A cabinet door is built in two layers, because our full-height drilling jigs run only pointed drills and a hinge cup bored into one 16 mm board would break through the front. This is the inner layer of the left-hand door; a 4 mm skin is glued over its front. Door and skin together are 16 mm thick.

Measure from the cabinet's centre line outward and from the floor up, in mm.
- Finished door: 1.5 to 316 across, 90 to 1800 high, including 1 mm tape on all four edges.
- Hinge cups 35 across and 11.5 deep, at 294.5; heights 193, 753, 1137 and 1697.
- Cup screws, 3.5 across, entering 11.9, at 288.5; 24 above and below each cup's centre.
- An M4 screw for the knob passes through at 55, height 860.
- The inner side shows when the door is open.

The door weighs about 6.5 kg. Quantity: 20,000 yearly.

With a skin to close the front, every hole can go right through, and the drill's point no longer matters. The layer is 12 mm MDF: the cup takes 11.5 mm and keeps 0.5 mm clear of the skin, and the hinge screws stop just short of it.

It is sawn to 312.5 x 1,708 mm, which leaves 1 mm for tape on each edge. Only the inner side is melamine-faced. The front is left bare, because glue holds on bare board and not on melamine.

The holes are 35 mm for the cups, 2.5 mm pilots for their screws and 5 mm for the knob's M4 screw. Between each cup hole and the sawn edge there is 3 mm of board, a thin wall that the tape and skin back up. The knob hole lies off-centre and only one side is faced, so this layer has a hand and can't be turned round to serve the other door.

The part in CadQuery (millimetres):

```python
"""Left door. The door's core, faced only on its inner side, which lies on z = 0; x runs from the centre gap toward the hinges, y up from the floor."""

import cadquery as cq

HEIGHT, WIDTH = 1800, 630
BOARD = 16
BAND = 1
DOOR_BOTTOM, DOOR_GAP, DOOR_PROUD = 90, 3, 1
CORE_T = 12
INNER = WIDTH - 2 * BOARD
MID = (HEIGHT + DOOR_BOTTOM) / 2
DOOR_H, DOOR_W = HEIGHT - DOOR_BOTTOM, (WIDTH - DOOR_GAP) / 2 + DOOR_PROUD
DOOR_X = (DOOR_GAP + DOOR_W) / 2
CUP_D = 35
CUP_MID, CUP_SCREW_PITCH, CUP_SCREW_IN = 4.5, 48, 6  # cup's middle from the side's inner face; its screws
PILOT_D = 2.5
HINGE_Z = [MID + k for k in (-752, -192, 192, 752)]  # clear of the shelves
CUP_X = INNER / 2 - CUP_MID
CUP_SCREWS = [(CUP_X - CUP_SCREW_IN, z + k * CUP_SCREW_PITCH / 2) for z in HINGE_Z for k in (-1, 1)]
KNOB_X = 55
KNOB_Z = 860
KNOB_HOLE = 5

door = (
    cq.Workplane("XY")
    .moveTo(DOOR_X, MID)
    .rect(DOOR_W - 2 * BAND, DOOR_H - 2 * BAND)
    .extrude(-CORE_T)
    .pushPoints([(CUP_X, z) for z in HINGE_Z])
    .hole(CUP_D)
    .pushPoints(CUP_SCREWS)
    .hole(PILOT_D)
    .pushPoints([(KNOB_X, KNOB_Z)])
    .hole(KNOB_HOLE)
)

result = door
```
